This piece joins a small robot's circuit board to the clear plastic body beneath it and keeps the two apart. A beginner places it by eye, without tools.

Take its centre on the body's top face as datum. The body is flat there, with two 3 mm holes centred at x = ±10.2 mm. The board's cropped leads stand 0.7 mm out of its underside, some of them right over this piece. Three switch pins stand out 2.3 mm, at y = -16 and x from 1.9 to 6.9. Wires up to 1.3 mm thick lie in the gap toward the rim.

A finger pushes the switch along x with 3 N, at y = -16 and up to 9.2 mm above the board's underside. Two motors on the body add vibration at up to 11,000 rpm. Use is indoors. We need 50,000 a year.

The joint has to hold, space and forgive uneven solder, all without tools. Foam tape with adhesive on both faces does the three at once, and the cropped leads sink into it. It is cut from sheet with a steel-rule die.

Thickness follows from the switch pins: 2.5 mm leaves 0.2 mm under their 2.3 mm, and lets the 1.3 mm wires pass. If someone presses the board's edge the pins may touch the body, which is plastic and does no harm.

A 20 mm disc ends 0.2 mm short of each hole's centre, so the builder centres it by seeing half a hole at either edge. A plain disc also needs no turning to fit. The finger's push twists it with 3 x 16 = 48 N mm, which is 0.03 MPa of shear at the rim, and tips the board with 3 x 11.7 = 35 N mm, which is 0.04 MPa of pull there.

CAD program (CadQuery, mm):

```python
"""Board pad."""

import cadquery as cq

PAD_D, BOARD_PAD_T = 20, 2.5

pad = cq.Workplane("XY").circle(PAD_D / 2).extrude(BOARD_PAD_T)

result = pad
```
